- This cover closes the wheel side of a hollow steering motor and carries one of its two bearings. Depths run inward from its outer face, on the motor axis.
- Shaft: 50 mm, passing right through.
- Shaft seal: 62 mm outside, 7 mm wide, outboard of the bearing.
- Bearing: 65 mm outside, 7 mm wide, from 11.3 to 18.3 mm deep. A wave spring of 64.6 x 60.4 mm needs 1.3 mm behind it and pushes with 120 N.
- Motor shell: joint face at 18 mm, bore 183 mm and 7 mm deep, sealed by an O-ring 180 x 2.
- Six M5 screws on a 165 mm circle, first at 30 degrees, come from the far end. Their tips reach to 14 mm from the outer face.
- Windings reach to 14.5 mm from the outer face, between 118 and 144 mm diameter.
- Bearing load: 1.2 kN radial.
- Rain and washing from above, IP55, -25 to 55 °C.
- Needed: 3,000 a year.

Water stands on this face, so it gets no hole except the shaft's. The six screws end in blind M5 threads inside cast bosses, with 8 mm of engagement, and webs tie the bosses to the wall.

The cover is die-cast in A380 with 3 mm walls. Bearing seat, seal seat, spigot and O-ring groove are turned in one chucking, so the bearing runs true to the shell.

From inside, the bore steps down from 65 mm for the bearing to 62 mm for the seal, then to a 52 mm hole behind a 2 mm lip. The step at 10 mm depth backs the wave spring and leaves its 1.3 mm. The boss round the bearing is 73 mm across, a 4 mm wall for the 1.2 kN.

The spigot is 182.96 mm across and 6 mm long. Its groove is 180 mm at the floor and 2.8 mm wide, which squeezes the 2 mm cord to 1.5 mm.

CAD program (CadQuery, mm):

```python
"""Upper motor cover."""

import math
import cadquery as cq

WALL = 3  # die castings
STOCK = 0.5  # left on cast faces that are machined
LEAD = 0.5  # lead-in chamfer
PITCH = {5: 0.8}
MOTOR_D, MOTOR_H = 190, 78
SHELL_TO = 60
REGISTER_D, SPIGOT = 183, 6
GROOVE_D = 180
GROOVE_W = 2.8
GROOVE_LAND = 1.6
TIE_CIRCLE = 165
TIE_COUNT = 6
TIE_BOSS_Z = 56
BEARING_OD = 65
BEARING_W = 7
UPPER_SEAT = 10
SPRING_GAP = 1.3
UPPER_BEARING_Z = MOTOR_H - UPPER_SEAT - SPRING_GAP - BEARING_W
SEAL_OD = 62
LIP = 2
LIP_D = 52
BOSS_D = 73


def spaced(count, first=0):
    return [first + k * 360 / count for k in range(count)]


def lean(height, draft):
    return abs(height) * math.tan(math.radians(draft))


def revolved(points):
    """A closed outline turned about z; a third number rounds that corner."""
    outline = cq.Sketch().polygon([p[:2] for p in [*points, points[0]]])
    for x, y, radius in (p for p in points if len(p) > 2):
        outline = outline.reset().vertices(cq.selectors.NearestToPointSelector((x, y, 0))).fillet(radius)
    return cq.Workplane("XZ").placeSketch(outline.reset()).revolve(360, (0, 0, 0), (0, 1, 0))


def tapped(x, z, size, deep):
    """A tapped hole that goes down from height z, with its drill point."""
    d, depth = round(size - PITCH[size], 1), deep + 2 * PITCH[size]
    return revolved([(0, z), (size / 2, z), (size / 2, z - deep), (d / 2, z - deep),
                     (d / 2, z - depth), (0, z - depth - 0.3 * d)]).translate((x, 0, 0))


TIE_TURNS = spaced(TIE_COUNT, 30)
SPIGOT_R = REGISTER_D / 2 - 0.02


def cover_bore(boss, seat):
    """Seal and bearing seats of a motor cover, measured from its outer face, from the mouth inward."""
    return [(BEARING_OD / 2 + LEAD, boss), (BEARING_OD / 2, boss - LEAD), (BEARING_OD / 2, seat), (SEAL_OD / 2 + 0.3, seat),
            (SEAL_OD / 2, seat - 0.8), (SEAL_OD / 2, LIP), (LIP_D / 2, LIP), (LIP_D / 2, -1)]


def cover_spigot(face):
    """The spigot that enters the shell, from its end to the joint face."""
    end = face + SPIGOT
    return [(SPIGOT_R - 6, end), (SPIGOT_R - LEAD, end), (SPIGOT_R, end - LEAD), (SPIGOT_R, face), (MOTOR_D / 2 + 1, face)]


def cast_boss(boss, seat):
    """The bearing boss as cast, from its outer root round to the shaft hole."""
    return [(BOSS_D / 2 + 0.6, WALL, 1.5), (BOSS_D / 2, boss + STOCK), (BEARING_OD / 2 - 0.4, boss + STOCK), (BEARING_OD / 2 - 0.8, seat + STOCK),
            (SEAL_OD / 2 - 0.4, seat + STOCK), (SEAL_OD / 2 - 0.8, LIP + STOCK), (LIP_D / 2 - STOCK, LIP + STOCK), (LIP_D / 2 - 0.7, 0)]


def machine_cover(casting, face, boss, seat):
    low = face + GROOVE_LAND
    return (
        casting
        .cut(revolved([(0, boss + 1), (BOSS_D / 2 + 1, boss + 1), (BOSS_D / 2 + 1, boss), *cover_bore(boss, seat), (0, -1)]))
        .cut(revolved([(SPIGOT_R - 6, face + SPIGOT + 1), *cover_spigot(face), (MOTOR_D / 2 + 1, face + SPIGOT + 1)]))
        .cut(revolved([(GROOVE_D / 2, low), (MOTOR_D / 2, low), (MOTOR_D / 2, low + GROOVE_W), (GROOVE_D / 2, low + GROOVE_W)]))
    )


def tie_boss(root, tip):
    # webs tie the bosses to the wall
    web = (
        cq.Workplane("XY", origin=(TIE_CIRCLE / 2 + 3, 0, root + 0.5))
        .placeSketch(cq.Sketch().rect(6, 9).vertices().fillet(0.5))
        .extrude(tip - root - 0.5, taper=1)
    )
    boss = (
        cq.Workplane("XY", origin=(TIE_CIRCLE / 2, 0, root))
        .circle(10.5 / 2 + lean(tip - root, 1))
        .extrude(tip - root, taper=1)
    )
    return web.union(boss)


UPPER_FACE, UPPER_BOSS, UPPER_TIE = MOTOR_H - SHELL_TO, MOTOR_H - UPPER_BEARING_Z + 1, MOTOR_H - TIE_BOSS_Z


def upper_cover_casting():
    top = UPPER_FACE + SPIGOT + STOCK
    casting = revolved([(68, 0, 3), (72, 2, 3), (88, 2, 10), (MOTOR_D / 2 - 0.6, UPPER_FACE - 2, 4), (MOTOR_D / 2 - 0.5, UPPER_FACE + STOCK), (SPIGOT_R + 0.7, UPPER_FACE + STOCK),
                        (SPIGOT_R + STOCK, top), (87.8, top), (87.4, 10, 4), (85, 2 + WALL, 4), (71, 2 + WALL, 3), (67, WALL, 3), *cast_boss(UPPER_BOSS, UPPER_SEAT)])
    tie = tie_boss(4.5, UPPER_TIE)
    for a in TIE_TURNS:
        casting = casting.union(tie.rotate((0, 0, 0), (0, 0, 1), a))
    return casting


cover = machine_cover(upper_cover_casting(), UPPER_FACE, UPPER_BOSS, UPPER_SEAT)
tie_hole = tapped(TIE_CIRCLE / 2, UPPER_TIE, 5, 10.5)
for a in TIE_TURNS:
    cover = cover.cut(tie_hole.rotate((0, 0, 0), (0, 0, 1), a))

result = cover
```
